- Front end of a 0.37 kW motor: it holds the drive-side bearing and joins the motor to a gearbox. Datum: the flange's mating face.
- Gearbox side, IEC 71 B5: 160 mm flange, 110 x 3.5 mm spigot, four 10 mm holes on 130 mm. M8 nuts, 13 mm across flats, are turned behind the flange.
- Frame: joint face 31 mm behind, 106 mm bore for a register up to 4 mm long, four M5 nuts on a 124 mm circle, 45 degrees from the flange holes.
- Bearing 40 x 12 mm, from 10.5 mm; shaft seal 30 x 7 mm, from 2.5 mm.
- Live winding head, 94 mm across, starts 32.5 mm behind.
- The rotor's air gap is only 0.3 mm.
- Pinion force: 220 N, 24 mm ahead of the flange; rear bearing 148 mm behind it.
- Hosed down, IP55, 40 °C halls. Annual quantity 6,000.

With an air gap of 0.3 mm, the bearing must sit true to the stator. Bearing seat and frame register both open toward the frame, so one chucking cuts both. The bearing carries about 220 x 172 / 131 = 290 N from the overhung pinion. Four 3 mm ribs brace its hub.

The shield is die cast in A380, turned, drilled and powder coated. The 9 mm flange would be a thick lump in the die, so it is cored from its face to a 4.5 mm floor with 6 mm ribs.

The M8 nuts' corners come within 57.5 mm of the axis. The barrel therefore meets the flange at 56.9 mm radius, and the nuts' chamfers clear its 0.8 mm fillet. Inside, it opens to 103 mm, which leaves 4.5 mm round the winding head.

The frame screws can only be reached through the flange. Their heads seat 23 mm deep in 10 mm counterbores in four lugs.

CAD program (CadQuery, mm):

```python
"""Flange shield."""

from math import copysign, cos, radians, sin, tan
import cadquery as cq


class Ring:
    def __init__(self, bore, d, w):
        self.bore, self.d, self.w = bore, d, w


DRAFT, DEEP_DRAFT, POCKET_DRAFT, FACE_DRAFT = 1.5, 1, 3, 0.6
STOCK, EDGE, WALL, THIN_WALL = 0.6, 0.5, 4.5, 3.5
SLIP = 0.04
SNUG = 0.02
LEAD_IN = 20
JACKET_LEAD = 1
CLEAR = {3: 3.4, 4: 4.5, 5: 5.5, 6: 6.6, 8: 9}
COUNTERBORE = {5: 10, 6: 11}
MOTOR_BEARING = Ring(17, 40, 12)
MOTOR_SEAL = Ring(17, 30, 7)
SEAL_LEDGE = 2
RIB_W = 3
BOLT_BOSS_D = 16
B5_D = 160
B5_CIRCLE = 130
B5_SPIGOT_D = 110
B5_SPIGOT = 3.5
B5_HOLE = 10
B5_POCKET_R = 67
B5_POCKET_W = 17
BODY_D, B5_T, SHIELD_LENGTH, LUG_R, LUG_W, LUG_GAP, TIE_R = 114, 9, 31, 69.1, 15, 1.5, 62
SHIELD_D, SHIELD_ROOT_R = 113, 0.8  # the M8 nuts turn clear of body and fillet
SHIELD_SPIGOT, SHIELD_ROOM_D, SHIELD_SCREW_Z, FRONT_SEAL_Z, FRONT_BEARING_Z = 4, 103, 23, 2.5, 10.5
STATOR_D = 106


def polar(d, angles):
    return [(d / 2 * cos(radians(a)), d / 2 * sin(radians(a))) for a in angles]


def circle_of(d, count, start=0):
    return polar(d, [start + 360 * k / count for k in range(count)])


B5_HOLES, TIE_HOLES = circle_of(B5_CIRCLE, 4, 45), circle_of(2 * TIE_R, 4)


def spigot(d, tip, root, face_d):
    """Outline of a chamfered spigot and the face round it."""
    return [(d - 2 * EDGE, tip), (d, tip + copysign(EDGE, root - tip)), (d, root), (face_d, root)]


def seat(d, mouth, floor):
    """Outline of a chamfered bore."""
    return [(d + 2 * EDGE, mouth), (d, mouth + copysign(EDGE, floor - mouth)), (d, floor)]


def lead_in(d, mouth, floor, length):
    """Outline of a bore that takes rubber, with a shallow cone at its mouth."""
    return [(d + 2 * lean(length, LEAD_IN), mouth), (d, mouth + copysign(length, floor - mouth)), (d, floor)]


def sealed_seat(bearing, seal, mouth, floor, ledge, end):
    """Outline of a bearing's bore and, behind it, a seal's bore with the ledge that the seal is pressed against."""
    opening = seal.d - 2 * SEAL_LEDGE
    return [*seat(bearing.d, mouth, floor), *lead_in(seal.d, floor, ledge, JACKET_LEAD), (opening, ledge), (opening, end)]


def lean(depth, draft=FACE_DRAFT):
    """How far a drafted face falls away at this depth from the die's parting."""
    return abs(depth) * tan(radians(draft))


B5_PILOT = spigot(B5_SPIGOT_D - SNUG, -B5_SPIGOT, 0, B5_D + 2)
FRONT_REGISTER = spigot(STATOR_D - SLIP, SHIELD_LENGTH + SHIELD_SPIGOT, SHIELD_LENGTH, BODY_D + 2)
FRONT_SEAT = sealed_seat(MOTOR_BEARING, MOTOR_SEAL, FRONT_BEARING_Z + MOTOR_BEARING.w, FRONT_BEARING_Z, FRONT_SEAL_Z, -1)


def revolved(outline):
    """Revolves (diameter, z) points about z."""
    points = [(d / 2, z) for d, z in outline]
    return cq.Workplane("XZ").polyline(points).close().revolve(360, (0, 0), (0, 1))


def turned(outline):
    """All that lies between an outline and the axis."""
    return revolved([(0, outline[0][1]), *outline, (0, outline[-1][1])])


def faced(outline):
    """The casting's stock on a spigot and its face."""
    tip, (face_d, root) = outline[0][1], outline[-1]
    beyond = tip + copysign(2 * STOCK, tip - root)
    return turned([*outline, (face_d, beyond)])


def boss(d, start, end, draft=DRAFT, radius=None):
    """A round boss, d across at z = start, narrowing to a rounded or square end."""
    body = turned([(d, start), (d - 2 * lean(end - start, draft), end)])
    if radius:
        body = body.faces(">Z" if end > start else "<Z").edges().fillet(radius)
    return body


def ring_pocket(inner, outer, mouth, floor):
    slope = 2 * lean(floor - mouth, POCKET_DRAFT)
    pocket = revolved([(inner, mouth), (inner + slope, floor), (outer - slope, floor), (outer, mouth)])
    return pocket.faces(">Z").edges().fillet(1)


def ears(reach, w, start, end, draft=DRAFT):
    """Four round-ended ears on the axes, narrowing from z = start to z = end."""
    fall = 2 * lean(end - start, draft)
    bar = (
        cq.Workplane("XY", origin=(0, 0, start))
        .slot2D(2 * reach, w)
        .workplane(offset=end - start)
        .slot2D(2 * reach - fall, w - fall)
        .loft(ruled=True)
    )
    return bar.union(bar.rotate((0, 0, 0), (0, 0, 1), 90))


def pocket_rib(length, w, start, end):
    """A drafted rib across the ring pocket, on the x axis."""
    fall = 2 * lean(end - start, DRAFT)
    return (
        cq.Workplane("XY", origin=(B5_POCKET_R, 0, start))
        .rect(length, w)
        .workplane(offset=end - start)
        .rect(length - fall, w - fall)
        .loft(ruled=True)
    )


def flange_shield_casting():
    tip, back, hub = SHIELD_LENGTH + SHIELD_SPIGOT + STOCK, -B5_SPIGOT - STOCK, FRONT_BEARING_Z + MOTOR_BEARING.w
    root_d = SHIELD_D + 2 * lean(SHIELD_LENGTH + STOCK - B5_T, DEEP_DRAFT)
    body = (
        turned([(B5_CIRCLE, 0), (B5_CIRCLE, B5_T), (root_d, B5_T), (SHIELD_D, SHIELD_LENGTH + STOCK)])
        .edges(cq.selectors.RadiusNthSelector(1))
        .fillet(SHIELD_ROOT_R)
    )
    casting = (
        boss(B5_D, -STOCK, B5_T, radius=1)
        .union(body)
        .union(ears(LUG_R, LUG_W + 1, B5_T, SHIELD_LENGTH - LUG_GAP, DEEP_DRAFT))
        .union(boss(STATOR_D + 2 * STOCK, SHIELD_LENGTH, tip))
        .union(boss(B5_SPIGOT_D + 2 * STOCK, -STOCK, back))
        .cut(boss(B5_SPIGOT_D - 2 * THIN_WALL, back, FRONT_BEARING_Z - WALL, POCKET_DRAFT, radius=1))
        .cut(boss(SHIELD_ROOM_D, tip, FRONT_BEARING_Z, DEEP_DRAFT, radius=1))
        .union(boss(MOTOR_SEAL.d + 2 * THIN_WALL, FRONT_BEARING_Z, EDGE))
        .union(boss(MOTOR_BEARING.d + 2 * WALL, FRONT_BEARING_Z, hub))
        .union(ears(STATOR_D / 2, RIB_W, FRONT_BEARING_Z, hub - RIB_W))
        .cut(ring_pocket(B5_SPIGOT_D + 2 * THIN_WALL, B5_D - 2 * THIN_WALL, -STOCK, B5_T - WALL))
    )
    rib = pocket_rib(B5_POCKET_W + WALL, 2 * RIB_W, B5_T - WALL, -STOCK)
    for k in range(12):
        casting = casting.union(rib.rotate((0, 0, 0), (0, 0, 1), 30 * k))
    bolt_boss = boss(BOLT_BOSS_D, B5_T - WALL, -STOCK)
    for x, y in B5_HOLES + TIE_HOLES:
        casting = casting.union(bolt_boss.translate((x, y, 0)))
    return casting


shield = (
    flange_shield_casting()
    .cut(faced(B5_PILOT))
    .cut(faced(FRONT_REGISTER))
    .cut(turned(FRONT_SEAT))
)

# the holes are drilled from the flange's mounting face
result = (
    shield.copyWorkplane(cq.Workplane("XY").workplane(invert=True))
    .pushPoints(B5_HOLES)
    .hole(B5_HOLE)
    .pushPoints(TIE_HOLES)
    .cboreHole(CLEAR[5], COUNTERBORE[5], SHIELD_SCREW_Z)
)
```
